Please design the moving blade of an 800 A transfer switch. Two work side by side in each pole, and swing almost 20° with their crossbar. A fault puts 22.5 kA through each.

From the pivot axis, outward and up with the contacts touching:
- pivot: a 17.95 mm sleeve, between ears that leave 20.8 mm for the pair
- contact tip, 9 x 20 x 3 mm: centred 85 out, its back 13 below
- coil spring, 8 mm across: 32 out, seated 12 up, pressing down with 185 N
- heel that stops the tail: 12 to 21 behind, 13 up
- steel keeper, 20 mm long: centred 53 out, 13 up; the magnet's legs below it stand 25 mm apart
- braid ferrule, 12 wide and 24 high: 24 behind, centred 4 below
- arc plates: notched 26 mm wide as far as 108 out

The pair's full section may carry 1.55 A/mm². Yearly need: 9,600.

Each blade carries 400 A. A section of 10 x 26 mm gives 400/260 = 1.54 A/mm², and two blades make 20 mm between ears 20.8 mm apart. The part is milled from drawn copper ETP bar.

The current enters at the tail and must pass the 18 mm pivot hole. A straight 26 mm bar would leave only 80 mm² there. So the eye rises to 15.5 mm above the axis and a belly drops to 18 mm below, which leaves 155 mm², or 2.6 A/mm² over a short length. The belly also gives the ferrule a face for its full 24 mm height.

The flat top of the tail meets the heel, which holds the open blade against its spring. A pocket 8.5 mm wide and 1 mm deep keeps the spring in place.

The nose slopes from 96 mm out at the bottom to 104 mm at the top. This horn leads the arc away from the tip and still swings inside the plates' notches. Silver plating comes after tip, keeper and braid are brazed on, with the braid masked.

The part in OpenSCAD (millimetres):

```openscad
// Contact blade. From its pivot; the nose rises to an arcing horn, and the braid is brazed to the tail.

$fn = 96;

TIP = 20;
TIP_REACH = 85;
BLADE_T = 10;
BLADE_H = 26;
BLADE_TAIL = 24;
BLADE_BELLY = 18;
SLEEVE_HOLE = 18;
SPRING_Y = 32;
SPRING_SEAT = 12;
SEAT_D = 8.5;

half = BLADE_H / 2;
nose = TIP_REACH + TIP / 2;
hub_r = half + 2.5;
hub_fillet = 9;

function xy(p) = [p[0], p[1]];
function unit(v) = v / norm(v);

// The arc of radius r that rounds corner p between its neighbours a and b.
function arc(a, p, b, r) =
    let (
        u = unit(a - p),
        v = unit(b - p),
        h = acos(u * v) / 2,
        c = p + unit(u + v) * r / sin(h),
        start = p + u * r / tan(h) - c,
        a0 = atan2(start[1], start[0]),
        turn = sign(cross(p - a, b - p)) * (180 - 2 * h),
        n = ceil($fn * abs(turn) / 360)
    )
    [for (i = [0 : n]) c + r * [cos(a0 + turn * i / n), sin(a0 + turn * i / n)]];

// A polygon; a corner with a third number is rounded to that radius.
module outline(points) {
    n = len(points);
    polygon([
        for (i = [0 : n - 1])
            let (p = points[i])
            each len(p) == 3
                ? arc(xy(points[(i + n - 1) % n]), xy(p), xy(points[(i + 1) % n]), p[2])
                : [p]
    ]);
}

// Fillet between the hub and the top edge, on the +x side.
module hub_web() {
    y = half + hub_fillet;
    x = sqrt(pow(hub_r + hub_fillet, 2) - y * y);
    difference() {
        polygon([[0, 0], [x, 0], [x, y]]);
        translate([x, y]) circle(hub_fillet);
    }
}

module side() {
    difference() {
        union() {
            outline([
                [-BLADE_TAIL, half],
                [-BLADE_TAIL, -BLADE_BELLY, 2],
                [6, -BLADE_BELLY, 10],
                [16, -half, 10],
                [nose + 1, -half],
                [nose + 9, half, 2]
            ]);
            circle(hub_r);
            hub_web();
            mirror([1, 0]) hub_web();
        }
        circle(d = SLEEVE_HOLE);
    }
}

module blade() {
    difference() {
        rotate([90, 0, 90])
            linear_extrude(BLADE_T, center = true)
                side();
        translate([0, SPRING_Y, SPRING_SEAT])
            cylinder(d = SEAT_D, h = half);
    }
}

blade();
```
